This lid closes the roof of a drone's electronics cover and cools the computer under it. Datum: centre of the roof opening, level with its ledge; x to the left, y aft, in mm.

- Opening 57.9 wide, 57.4 long, with a ledge 1.7 wide all round for sealant. Drips must stay out.
- The roof is also cut down to ledge level out to both side walls, from y −20 to 22.
- Side walls' outer faces at x ±35. Screws of 2.2 enter them at y −14 and 16, 2.4 below the ledge.
- Computer chip 20 × 20, centred at x −3, y 0; its top is 4 below the ledge. It gives off 10 W. A soft pad, 2 thick and 6 W/mK, is to be squeezed by a quarter.
- A fan blows forward from a duct at the rear edge, 26 wide, from 1.3 to 9.3 above the ledge.
- Quantity: 200 a year.

Heat has to cross from chip to moving air in one piece of metal, so the lid is milled from 6061-T6. A 20 × 20 mm boss reaches 2.5 mm below the ledge and leaves 1.5 mm for the pad, which drops 10 × 0.0015 / (6 × 0.0004) = 6 K.

The 22 fins are 0.8 mm thick at 2.7 mm pitch, and stand 10.2 mm above a 1.3 mm floor. That floor puts the gaps level with the duct's lower edge. Nine gaps lie wholly in the duct's stream, with about 0.0097 m² of fin. At 40 W/m²K they rise by 26 K, to be tested. All gaps run straight through, so a slitting cutter makes them with the piece on end.

The flat rim lies in sealant on the ledge. Wings 1.5 mm thick lap down outside the walls and take the four screws, so no screw goes through the roof.

The model, in CadQuery:

```python
"""Heat sink. The finned lid. Its wings lap over the cover's walls; a boss reaches down to the computer.
The brief's datum lies at (0, -13.5, 123) here; the axes run the same way."""

import cadquery as cq

TAPPER_CLEAR = 2.4
COVER_X = 35
FIN_T, FIN_PITCH, FINS, FIN_ROOT, FIN_TOP, FIN_RAMP = 0.8, 2.7, 22, 124.3, 134.5, 12
SINK_X = ((FINS - 1) * FIN_PITCH + FIN_T) / 2
SINK_Y, SINK_Z, SINK_LEDGE, SINK_CORNER = (-42, 15), 123, 127.5, 2.6
WING_Y, WING_X, WING_STEP, WING_TOP, WING_LOW, WING_COVE = (-33.5, 8.5), 36.6, 32, 124.6, 118, 2
WING_HOLES, WING_HOLE_Z = (-27.5, 2.5), 120.6
WING_DOT, WING_DOT_D = (-7, 119.4), 1.6  # in the left wing only
CHIP, CHIP_AT, CHIP_TOP, PAD_T = 20, (-3, -13.5), 119, 1.5  # the pad is squeezed by a quarter


def lengthwise(x):
    """Sketch in y and z; it looks toward +x."""
    return cq.Workplane("YZ", origin=(x, 0, 0))


def both(half):
    """The corners of one side, and those of the other."""
    return half + [(-u, v) for u, v in reversed(half)]


def sink_outline():
    (front, rear), (a, b) = SINK_Y, WING_Y
    corners = both([(SINK_X, front), (SINK_X, a), (WING_X, a), (WING_X, b), (SINK_X, b), (SINK_X, rear)])
    return (
        cq.Workplane("XY")
        .polyline(corners).close()
        .extrude(FIN_TOP)
        .edges("|Z")
        .edges(cq.selectors.BoxSelector((-SINK_X - 1, a - 1, 0), (SINK_X + 1, b + 1, FIN_TOP)))
        .fillet(SINK_CORNER)
    )


wing = [(COVER_X + 0.1, SINK_Z), (COVER_X + 0.1, WING_LOW), (WING_X, WING_LOW), (WING_X, WING_TOP), (WING_STEP, WING_TOP), (WING_STEP, SINK_LEDGE)]
sink = (
    cq.Workplane("XZ", origin=(0, SINK_Y[1], 0))
    .polyline(both(wing)).close()
    .extrude(SINK_Y[1] - SINK_Y[0])
    .edges("|Y")
    .edges(cq.selectors.BoxSelector((-WING_STEP - 1, SINK_Y[0], WING_TOP - 0.5), (WING_STEP + 1, SINK_Y[1], WING_TOP + 0.5)))
    .fillet(WING_COVE)
    .intersect(sink_outline())
)

fins = [(SINK_Y[0], SINK_Z), (SINK_Y[1], SINK_Z), (SINK_Y[1], FIN_TOP), (SINK_Y[0] + FIN_RAMP, FIN_TOP), (SINK_Y[0], SINK_LEDGE)]
sink = sink.union(cq.Workplane("YZ").polyline(fins).close().extrude(SINK_X, both=True))

gaps = (
    cq.Workplane("XY", origin=(0, sum(SINK_Y) / 2, FIN_ROOT))
    .rarray(FIN_PITCH, 1, FINS - 1, 1)
    .rect(FIN_PITCH - FIN_T, SINK_Y[1] - SINK_Y[0])
    .extrude(FIN_TOP - FIN_ROOT)
)
sink = sink.cut(gaps)

boss = (
    cq.Workplane("XY", origin=(*CHIP_AT, SINK_Z))
    .rect(CHIP, CHIP)
    .extrude(CHIP_TOP + PAD_T - SINK_Z)
    .edges("|Z")
    .fillet(2)
)
sink = sink.union(boss)

for k in (1, -1):
    sink = sink.cut(
        lengthwise(k * WING_X)
        .pushPoints([(y, WING_HOLE_Z) for y in WING_HOLES])
        .circle(TAPPER_CLEAR / 2)
        .extrude(-k * 2)
    )
sink = sink.cut(lengthwise(WING_X).pushPoints([WING_DOT]).circle(WING_DOT_D / 2).extrude(-2))

result = sink
```
